Planks 12 mm thick run the length of an outdoor play counter, and at mid-length they need a support across the unit, once under the top and once under the lowest shelf, so 400 are used each year. The support fits between two long rails whose facing sides are 198 mm apart, with its upper face level with theirs; from the middle of that face, the rails' 5 mm screws arrive at each end 20 mm down and 9 mm either side of the centreline. One place may carry 670 N, and at the lower position there is 48 mm between the planks and the lowest height allowed above wet ground.

One piece serves both places, so the tighter one sets its depth. Planed pine 42 mm square stays within the 48 mm available under the low shelf.

Under 670 N at its middle it sees 670 × 198 / 4 / 12,348 = 2.7 MPa, which is little for pine. The planks simply lie across the 42 mm wide face, so it has no holes from above.

All the load leaves through the ends. Each takes two screws side by side, 18 mm apart, in 3.3 mm pilots drilled 39 mm deep, since screws hold less well in end grain than across it. With the load close to one end, the two screws there carry up to 335 N each.

The rail is sawn square to 198 mm, drilled in a jig and varnished. Its long edges are eased by 3 mm.

The model, in FreeCAD:

```python
"""Centre rail."""

import FreeCAD as App
import Part
from FreeCAD import Vector

BOARD_W = 92
BAR, BAR_R = 42, 3  # planed square for legs and rails
SEAM = 2  # room for each board to swell, half on each side
PITCH = BOARD_W + SEAM
INNER_D = 3 * PITCH
LEG_Y = (INNER_D - BAR) / 2
END_RAIL_L = 2 * LEG_Y - BAR
RAIL_PILOT_D = 3.3
RAIL_PILOT_L = 39
BOTH = (-1, 1)
PAIR = 9
LONG_JOINT = [(s * PAIR, 20) for s in BOTH]

length = END_RAIL_L
height = BAR
joint = LONG_JOINT

bar = Part.makeBox(length, BAR, height, Vector(-length / 2, -BAR / 2, -height))
long_edges = [e for e in bar.Edges if abs(e.tangentAt(e.FirstParameter).x) > 0.9]
part = bar.makeFillet(BAR_R, long_edges)

holes = [
    Part.makeCylinder(
        RAIL_PILOT_D / 2,
        RAIL_PILOT_L,
        Vector(s * length / 2, y, -depth),
        Vector(-s, 0, 0),
    )
    for s in BOTH
    for y, depth in joint
]

result = part.cut(holes)
Part.show(result)
```
